A robot's trunk frame is an open box that would rack sideways. This part closes its front and carries the electronics: 200 a year. x is from the mid-plane, z from the underside of the frame's floor.

- Side plates at x ±126 to ±134: M4 threads at x ±130, z 34, 96 and 172.
- Floor, 10 mm thick: M4 threads at x ±33 and ±64, z 5. Its tongue passes forward in the middle, 50 mm wide.
- A beam above, at z 192.
- Fans outside x ±134, from z 105 to 165.
- Power board, 236 x 88: M3 at x 0 and ±113, z 19 and 97.
- Computer: M3 at x ±71, z 146. Radio receiver: M3 at x -97, z 119 and 173.
- Battery plug, 21 x 10, passing through at x 100, z 154: M3 at x 84 and 116.

A hip's 180 N m about the fore-and-aft axis has to reach the side plates, 260 mm apart.

Everything here lies in one plane, so a flat laser-cut sheet does both jobs. I choose 5052 aluminium, 3 mm thick: M3 threads then get six turns, and the units need no nuts behind, where the battery slides.

As a shear web it carries 180 / 0.26 = 0.69 kN. At its weakest section about 82 mm of height remains between the windows: 0.69 kN / (82 x 3) = 2.8 MPa on average. The strips beside the windows also bend, most of all the one under each lower window, 31 mm high and 86 mm long, where the floor's screws bring the torque in. If the outer two screws, 128 mm apart, brought it all, each would load its strip with 180 / 0.128 = 1.41 kN, 50 and 36 mm from the strip's ends. Even if these ends gave like hinges, that would be 1.41 kN x 50 mm x 36 mm / 86 mm / (3 x 31² / 6 mm³) = 61 MPa, or about 84 MPa with the screw's hole taken off, and 5052-H32 yields at about 160 MPa. So there is room for a window behind the computer and two behind the power board.

The sheet is 274 mm wide and 192 high. It ends 1 mm under the beam, has a 52 mm notch over the floor's tongue, and steps in to x ±133 beside the fans. The plug's opening is 21.6 x 10.6 mm. Ten clearance holes take the M4 screws, and twelve M3 holes are tapped in a jig after cutting.

CAD program (CadQuery, mm):

```python
"""Electronics deck. Also the shear web that takes the hips' torque from the base plate up into the side plates.

The underside of the base plate, the frame's floor, is at z = 108 here; y points backward."""

import cadquery as cq

CLEAR = {2: 2.4, 2.5: 2.9, 3: 3.4, 4: 4.5, 5: 5.5, 6: 6.6, 8: 9}

BASE_Z, BEAM_Z, SLAB_T = 108, 300, 10
SIDE_X = 130
SIDE_FRONT = -30
DECK_T = 3
# Places on the deck are (x, z).
POWER_BOARD = (0, 166)
POWER_HOLES = [(x, y) for x in (-113, 0, 113) for y in (-39, 39)]
COMPUTER = (0, 254)
COMPUTER_EARS = 71
MAIN_PACK_SOCKET = (100, 262)
FAN_Z = 243  # beside the electronics: the right one blows in, the left one out
FAN_SIZE = 60
RADIO_STOP = (-97, 254)
RADIO_STOP_EARS = 27
PACK_PLUG_EARS = 16
DECK_SCREWS = [(x, z) for x in (-SIDE_X, SIDE_X) for z in (142, 204, 280)]
DECK_FOOT_SCREWS = [(side * x, BASE_Z + SLAB_T / 2) for side in (1, -1) for x in (33, 64)]


def front():
    """Front view (x, z) on the deck's back face; extrudes forward."""
    return cq.Workplane("XZ", origin=(0, SIDE_FRONT, 0))


def window(places, width, height, radius):
    return front().pushPoints(places).rect(width, height).extrude(DECK_T).edges("|Y").fillet(radius)


def drill(places, d):
    return front().pushPoints(places).circle(d / 2).extrude(DECK_T)


low, high = (FAN_Z + side * (FAN_SIZE / 2 + 0.5) for side in (-1, 1))
notch = [(SIDE_X + 7, low), (SIDE_X + 3, low), (SIDE_X + 3, high), (SIDE_X + 7, high)]  # for the fan
half = [
    (26, BASE_Z + SLAB_T + 1),
    (26, BASE_Z - 1),
    (SIDE_X + 7, BASE_Z - 1),
    *notch,
    (SIDE_X + 7, BEAM_Z - 1),
]

part = front().polyline(half + [(-x, z) for x, z in reversed(half)]).close().extrude(DECK_T)

# outer corners, feet, then the corners of the notches
part = part.edges("|Y").edges("<Z or >Z").filter(lambda e: abs(e.Center().x) > SIDE_X + 6).fillet(4)
part = part.edges("|Y").edges("<Z").filter(lambda e: abs(e.Center().x) < 27).fillet(2)
part = part.edges("|Y").filter(lambda e: BASE_Z + SLAB_T < e.Center().z < high + 1).fillet(1)

part = (
    part.cut(window([(0, 253)], 104, 42, 10))
    .cut(window([MAIN_PACK_SOCKET], 21.6, 10.6, 1))
    .cut(window([(-57, 166), (57, 166)], 86, 56, 10))
)

units = [
    *[(COMPUTER[0] + side * COMPUTER_EARS, COMPUTER[1]) for side in (-1, 1)],
    *[(MAIN_PACK_SOCKET[0] + side * PACK_PLUG_EARS, MAIN_PACK_SOCKET[1]) for side in (-1, 1)],
    *[(RADIO_STOP[0], RADIO_STOP[1] + side * RADIO_STOP_EARS) for side in (-1, 1)],
]
power = [(POWER_BOARD[0] + x, POWER_BOARD[1] + y) for x, y in POWER_HOLES]
part = part.cut(drill(DECK_SCREWS + DECK_FOOT_SCREWS, CLEAR[4])).cut(drill(power + units, 3))

result = part
```
